- Carries one side of a wall-hung tipping shower bucket and fixes it to a solid wall. 3,000 a year, two a bucket.
- Datum: middle of the plate, on its upright centre line.
- On the front stand two boards, 28 mm thick, centred on that line. An arm's end covers +53 to +148 mm and a strut's end −148 to −36 mm.
- Their ends have 4 mm pilot holes, square to the plate, at +123, +73, −55 and −85 mm, for 6 × 100 mm countersunk screws. The ends are also glued to the plate.
- The back lies flat on the wall. The installer drives 6 mm countersunk screws from the front, beside the boards.
- Worst load: 400 N downward, 308 mm in front of the plate's face.
- Wet and warm for hours, then dry for days. It is in plain view in a wood-lined room, and the whole product must stay light.

The load tries to peel the top of the plate off the wall, so the wall screws belong far apart in height. I use four holes, 190 mm apart in height. About the lower edge, the upper pair takes at most 400 × 336 / 253 = 530 N.

Sideways they are 64 mm apart. That puts each hole's centre 18 mm from the board's side, with room for a driver, and 21 mm from the plate's edge. The width is therefore 106 mm.

The plate is 316 mm long, about 10 mm past the boards at each end. It is 28 mm cedar, light and from the same thickness of board as its neighbours, with the grain upright.

The four screws into arm and strut are countersunk in the back, so that the plate lies flat on the wall. The wall screws are countersunk in the front.

The outline, with its arched ends, is routed from planed board. The front edge gets a 4 mm chamfer, the holes are drilled, and the plate is stained and lacquered. The two places under the boards' ends are masked first and stay bare, because glue holds poorly on lacquer.

The model, in CadQuery:

```python
"""Wall plate, lying on its back: x runs up it from its middle, z from the wall to the front.

The sizes of arm and strut and the heights of their screws are counted from the bucket's pivot; PLATE_Y is the plate's middle on that scale.
"""

from math import cos, radians, sin, sqrt, tan
import cadquery as cq

BOARD_W, BOARD_T, CHAMFER = 95, 28, 4
REACH, DROOP, STRUT_ANGLE = 308, 5, 37
ARM_TOP, NOSE_X, NOSE_R = 36, 9, 40
PLATE_L, PLATE_W, PLATE_RISE = 316, 106, 11
WALL_HOLE_D, WALL_HOLE_PITCH = 6.5, (190, 64)
SCREW_D = 6
SCREW_CLEAR = 6.5
ARM_SCREW_Y, STRUT_SCREW_Y = (38, -12), (-140, -170)  # up the plate
SLOPE = radians(STRUT_ANGLE)
TILT = radians(DROOP)


def to_root(point, angle):
    """How far up the wall plate a line through `point` at `angle` meets it."""
    px, py = point
    out = px * cos(TILT) - py * sin(TILT)
    up = px * sin(TILT) + py * cos(TILT)
    return up + (REACH - out) * tan(angle + TILT)


ARM_LOW = ARM_TOP - BOARD_W
BROW = (NOSE_X - sqrt(NOSE_R**2 - ARM_TOP**2), ARM_TOP)
CHIN = (NOSE_X - NOSE_R * sin(SLOPE), -NOSE_R * cos(SLOPE))
STRUT = (CHIN[0] + (CHIN[1] - ARM_LOW) / tan(SLOPE), ARM_LOW)  # on the strut's lower edge
CROWN, HEEL = to_root(BROW, 0), to_root(STRUT, -SLOPE)
PLATE_Y = (CROWN + HEEL) / 2
PLATE_SCREWS = [(y - PLATE_Y, 0) for y in ARM_SCREW_Y + STRUT_SCREW_Y]

x, y = PLATE_L / 2 - PLATE_RISE, PLATE_W / 2
plate = (
    cq.Workplane("XY")
    .moveTo(-x, -y)
    .lineTo(x, -y)
    .threePointArc((PLATE_L / 2, 0), (x, y))
    .lineTo(-x, y)
    .threePointArc((-PLATE_L / 2, 0), (-x, -y))
    .close()
    .extrude(BOARD_T)
    .faces(">Z")
    .edges()
    .chamfer(CHAMFER)
)
plate = (
    plate.faces(">Z")
    .workplane(origin=(0, 0, 0))
    .rarray(*WALL_HOLE_PITCH, 2, 2)
    .cskHole(WALL_HOLE_D, 2 * SCREW_D, 90)
)
plate = (
    plate.faces("<Z")
    .workplane(origin=(0, 0, 0))
    .pushPoints(PLATE_SCREWS)
    .cskHole(SCREW_CLEAR, 2 * SCREW_D, 90)
)

result = plate
```
